- Wanted: 10 a year of the propeller that turns clockwise, seen from above, on a small indoor quadcopter.
- It lifts 0.18 N at 24,000 rpm in hover and should reach 0.57 N at about 44,000 rpm, on 3.2 mN m.
- Datum: the motor bell's flat top, z up along the shaft.
- Shaft: 0.99 mm, plain, with its end at z 4.7. The bell is 10.4 mm across and turns with the propeller.
- It runs in a duct of 41.6 mm bore, straight from z -1.1 to 4.2.
- A fixed plate lies at z 6.2, from 14.8 mm radius outward. It covers only one side, an eighth of the circle at most, and passes between two blades when the propeller is lifted off.
- The motor sits on slender struts, whose tops rise to z 0.1 at 20 mm radius. They resonate near hover speed, so shaking must be small.
- Students change it by hand, with the shaft backed from below.

A thin moulded blade would be lighter, but ten a year don't pay for a mould, so this one is printed in PA12 with its blades along the layers. Powder sets the thickness: 0.85 mm from 14 mm radius outward, growing to 1.2 mm near the hub, with a 0.3 mm trailing edge.

Four blades of 40 mm diameter leave 0.8 mm to the duct. Their pitch is about 32 to 36 mm. A blade of about 0.09 g, centred 12 mm out, pulls with 23 N at full speed. A 0.9 mm rib therefore ties each root through the hollow hub to the 3 mm boss.

The bore starts as a 1.05 mm guide, 3.7 mm deep, which sets the propeller straight. Beyond it, a drilled 0.9 mm bore grips only 0.8 mm of the shaft's end. Its 0.09 mm of squeeze stretches the bore by 10%, past the yield of PA12, and presses with some 50 MPa. With a guide only 2 mm deep, that pressure on 2.5 mm of shaft, or 7.7 mm², at a friction of 0.25 would take about 95 N to pull off, too much by hand. The 0.8 mm of grip, or 2.5 mm², lets go at about 30 N, and holds about 15 mN m. The hold must be tested against 3.2 mN m.

Last, the backs of the heavy blades are sanded until 5 mg mm of unbalance remain, or 0.03 N in hover.

The model, in FreeCAD:

```python
"""Clockwise propeller."""

import math
import FreeCAD as App
import Part
from FreeCAD import Vector

PROP_D, BLADES = 40, 4
HUB_D, HUB_H, HUB_SHOULDER, HUB_FLAT_D, HUB_WALL, HUB_GAP = 9.8, 9.8, 6.6, 4, 1, 0.3
HUB_RIB_T = 0.9  # a rib ties each blade's root to the boss
PROP_BOSS_D, PROP_BORE, PROP_BORE_L, PROP_MOUTH_D = 3, 1.05, 5.5, 1.6
PROP_GRIP_D, PROP_GRIP_Z = 0.9, 3.7  # only the shaft's last 0.8 mm or so is gripped, so that it goes on and off by hand
BLADE_CAMBER, BLADE_EDGE = 0.3, 0.3  # blades and edges are as thin as nylon powder prints
BLADE_ROWS = [(3.5, 3.2, 0, 5.8, 2.2, 1.5), (6.5, 4.8, 0.2, 6.1, 1.9, 1.2), (10, 6.6, 0.3, 5.4, 1.6, 0.9), (14, 7.4, 0, 4.1, 1.3, 0.85), (17.5, 6.6, -0.5, 3.3, 1.4, 0.85), (20.5, 3.6, -1.2, 2.7, 1.7, 0.85)]
AEROFOIL = [(0.96, 0.55), (0.8, 0.9), (0.35, 1), (-0.2, 1), (-0.65, 0.97), (-0.85, 0.8)]
ORIGIN, Z_AXIS = Vector(0, 0, 0), Vector(0, 0, 1)


def turned(*outline):
    """A solid of revolution about z from (radius, height) corners."""
    points = [Vector(x, 0, z) for x, z in outline]
    section = Part.Face(Part.makePolygon(points + points[:1]))
    return section.revolve(ORIGIN, Z_AXIS, 360)


def polar(shape):
    """One copy of the shape for each blade, around z."""
    return [shape.rotated(ORIGIN, Z_AXIS, i * 360 / BLADES) for i in range(BLADES)]


def blade_line(row, share):
    """The point of a blade section's mean line at share: -1 the trailing edge, 1 the leading edge."""
    radius, width, sweep, lead, trail, _ = row
    return Vector(radius, sweep + share * width / 2, (lead + trail) / 2 + share * (lead - trail) / 2 + BLADE_CAMBER * (1 - share**2))


def hub_hollow():
    """The room in the spinner"""
    inner = HUB_D / 2 - HUB_WALL
    return turned((0, 0), (inner, 0), (inner, HUB_SHOULDER - 0.2), (inner - 1.2, HUB_H - HUB_WALL - 0.9), (0, HUB_H - HUB_WALL - 0.9))


def hub_rib():
    """From the boss into the spinner's wall and dome"""
    reach, foot, top = (HUB_D - HUB_WALL) / 2, 2 * HUB_GAP, HUB_H - HUB_WALL - 0.6
    rib = Part.makeBox(reach, HUB_RIB_T, HUB_H, Vector(PROP_BOSS_D / 3, -HUB_RIB_T / 2, foot))
    return rib.common(turned((0, 0), (reach, 0), (reach, HUB_SHOULDER - 0.2), (reach - 1.5, top), (0, top)))


clockwise = True

r, guide_r, grip_r, mouth_r = HUB_D / 2, PROP_BORE / 2, PROP_GRIP_D / 2, PROP_MOUTH_D / 2

sections = []
for row in BLADE_ROWS:
    _, width, _, lead, trail, thickness = row
    upright = Vector(0, 0, math.hypot(width, lead - trail) / width / 2)
    stations = [(1, 0), *((share, part * thickness) for share, part in AEROFOIL), (-1, BLADE_EDGE)]
    sides = []
    for side in (1, -1):
        points = [blade_line(row, share) + upright * (side * t) for share, t in stations]
        curve = Part.BSplineCurve()
        curve.interpolate(points)
        sides.append((curve.toShape(), points[-1]))
    (back, back_end), (face, face_end) = sides
    sections.append(Part.Wire([back, Part.LineSegment(back_end, face_end).toShape(), face]))
blade = Part.makeLoft(sections, True, False, False, 8)
# the cylinder's seam is turned away from the blade's tip
blade = blade.common(Part.makeCylinder(PROP_D / 2, HUB_H).rotated(ORIGIN, Z_AXIS, 180))
if clockwise:
    blade = blade.mirror(ORIGIN, Vector(0, 1, 0))

shoulder, flat = Vector(r, 0, HUB_SHOULDER), Vector(HUB_FLAT_D / 2, 0, HUB_H)
chord = flat - shoulder
sagitta = r - math.sqrt(r**2 - (chord.Length / 2) ** 2)
dome_mid = (shoulder + flat) * 0.5 + Vector(chord.z, 0, -chord.x) * (sagitta / chord.Length)
spinner = Part.Wire([
    *Part.makePolygon([flat, Vector(0, 0, HUB_H), Vector(0, 0, HUB_GAP), Vector(r, 0, HUB_GAP), shoulder]).Edges,
    Part.Arc(shoulder, dome_mid, flat).toShape(),
])
prop = Part.Face(spinner).revolve(ORIGIN, Z_AXIS, 360)
prop = prop.multiFuse(polar(blade))
prop = prop.cut(hub_hollow())
prop = prop.fuse(Part.makeCylinder(PROP_BOSS_D / 2, HUB_H - HUB_WALL / 2))
prop = prop.multiFuse(polar(hub_rib()))
prop = prop.cut(turned((0, 0), (mouth_r, 0), (guide_r, mouth_r - guide_r), (guide_r, PROP_GRIP_Z), (grip_r, PROP_GRIP_Z + guide_r - grip_r), (grip_r, PROP_BORE_L), (0, PROP_BORE_L)))

result = prop
Part.show(result)
```
